- Last driving gear of a robot's tool flange; 1,500 a year.
- Datum: front face of the planetary gearbox, on its output axis.
- Shaft: 8 mm, with a 2 mm wide key whose top is 4.8 mm from the axis. A shoulder stands at 0.5 mm, and a needle bearing begins at 12 mm. Retaining compound keeps the gear against the shoulder.
- Mate: ring gear, module 1, 78 teeth, 20°, centres 47.5 mm apart. Its main teeth lie from 4 to 11 mm; a sprung half gear that takes up play lies from 1 to 4 mm. Its springs press with about 100 N at the teeth, and the main teeth bear against that.
- Each gear of the pair is cut 0.04 mm thin.
- Gearbox and gear go in together through a 26 mm bore.
- Torque 3 N m rated, 4.8 peak, reversing; up to 470 rpm, in grease.

Module and centres give 2 × 47.5 - 78 = 17 teeth, which a standard 20° hob cuts with almost no undercut. The outside is 19 mm, which passes the 26 mm bore.

The gear is 11 mm wide, from 0.5 to 11.5 mm. That covers both the main teeth and the sprung half, and leaves 0.5 mm to the bearing.

At peak the torque puts 4.8 / 0.0085 = 565 N on the teeth, and in one direction the half gear's springs add 100 N. The main gear's 7 mm alone carry these 665 N. That is about 315 MPa at the root, reversing, so I take 42CrMo4 with hardened teeth. It is turned, broached and hobbed first; the 8 mm bore is ground after hardening.

The keyway reaches 5 mm from the axis, and the root circle lies at 7.25 mm. I set the keyway under a tooth, where the metal is thickest.

The part in build123d (millimetres):

```python
"""Twist pinion. z = 0 is its end on the shaft's shoulder, 0.5 mm in front of the gearbox's face; z points to the needle bearing."""

import math
from build123d import *

def polar(radius, angle):
    return radius * math.cos(math.radians(angle)), radius * math.sin(math.radians(angle))


BACKLASH = 0.04  # off each gear, a module
TWIST_MODULE = 1
TWIST_PINION_Z = 17
TWIST_PINION_W = 11


def upward(edges):
    face = Face(Wire(edges))
    return face if face.normal_at().Z > 0 else Face(Wire([e.reversed() for e in reversed(edges)]))


def rounded(corners):
    """A flat outline through corners (u, v) or (u, v, radius)."""
    spots, bends = [Vector(c[:2]) for c in corners], []
    for k, corner in enumerate(corners):
        here, radius = spots[k], corner[2] if len(corner) > 2 else 0
        a, b = (spots[k - 1] - here).normalized(), (spots[(k + 1) % len(spots)] - here).normalized()
        half = math.radians(a.get_angle(b)) / 2
        leg = radius / math.tan(half)
        bends.append([here + a * leg, here + (a + b).normalized() * (radius / math.sin(half) - radius), here + b * leg] if radius else [here])
    return joined(bends)


def joined(bends):
    edges = []
    for bend, after in zip(bends, bends[1:] + bends[:1]):
        if len(bend) == 3:
            edges.append(Edge.make_three_point_arc(*bend))
        if (after[0] - bend[-1]).length > 1e-5:
            edges.append(Edge.make_line(bend[-1], after[0]))
    return upward(edges)


def oblong(u0, u1, v0, v1, radius=0):
    return rounded([(u0, v0, radius), (u1, v0, radius), (u1, v1, radius), (u0, v1, radius)])


def prism(outline, axis, start, end):
    """The outline drawn along X (as y, z), Y (as x, z) or Z (as x, y)."""
    plane = {"X": Plane.YZ.offset(start), "Y": Plane.XZ.offset(-end), "Z": Plane.XY.offset(start)}[axis]
    return Solid.extrude(plane * outline, plane.z_dir * (end - start))


def spun(profile):
    """A profile of (radius, z) or (radius, z, fillet) turned about Z."""
    return Solid.revolve(Plane.XZ * rounded(profile), 360, Axis.Z)


def chamfered(profile):
    """A turned profile of (diameter, z) or (diameter, z, chamfer), as (radius, z) points."""
    spots, points = [Vector(p[0] / 2, p[1]) for p in profile], []
    for k, p in enumerate(profile):
        ends = [spots[k] + (q - spots[k]).normalized() * p[2] for q in (spots[k - 1], spots[(k + 1) % len(spots)])] if len(p) > 2 else [spots[k]]
        points += [(e.X, e.Y) for e in ends]
    return points


def turned(profile):
    return spun(chamfered(profile))


def gear_outline(module, teeth, backlash):
    """Involute teeth of 20 degrees, the first on +x."""
    pitch = module * teeth / 2
    base, root, tip = pitch * math.cos(math.radians(20)), pitch - 1.25 * module, pitch + module
    roll = lambda r: math.sqrt((r / base) ** 2 - 1) - math.acos(base / r)
    half = lambda r: math.degrees((math.pi * module / 2 - backlash) / (2 * pitch) + roll(pitch) - roll(max(r, base)))
    foot, bends = max(base, root), []
    for k in range(teeth):
        for side in (-1, 1):
            spot = lambda r: Vector(polar(r, 360 * k / teeth + side * half(r)))
            flank = ([[spot(root)]] if root < base else []) + [[spot(r) for r in (foot, (foot + tip) / 2, tip)]]
            bends += flank if side < 0 else [b[::-1] for b in flank[::-1]]
    return joined(bends)


def cut_teeth(module, teeth, start, end):
    gaps = Face(Wire.make_circle(module * (teeth / 2 + 2)), [gear_outline(module, teeth, BACKLASH * module).outer_wire()])
    add(prism(gaps, "Z", start, end), mode=Mode.SUBTRACT)


TWIST_PINION_D = TWIST_MODULE * (TWIST_PINION_Z + 2)
TWIST_PINION = [(8, 0, 0.3), (TWIST_PINION_D, 0), (TWIST_PINION_D, TWIST_PINION_W), (8, TWIST_PINION_W, 0.3)]
PINION_KEY = (2, 5)  # DIN 6885: width, and height from the axis

with BuildPart() as pinion:
    add(turned(TWIST_PINION))
    add(prism(oblong(0, PINION_KEY[1], -PINION_KEY[0] / 2, PINION_KEY[0] / 2), "Z", -1, 11), mode=Mode.SUBTRACT)
    cut_teeth(TWIST_MODULE, TWIST_PINION_Z, -1, TWIST_PINION_W + 1)

result = pinion.part
```
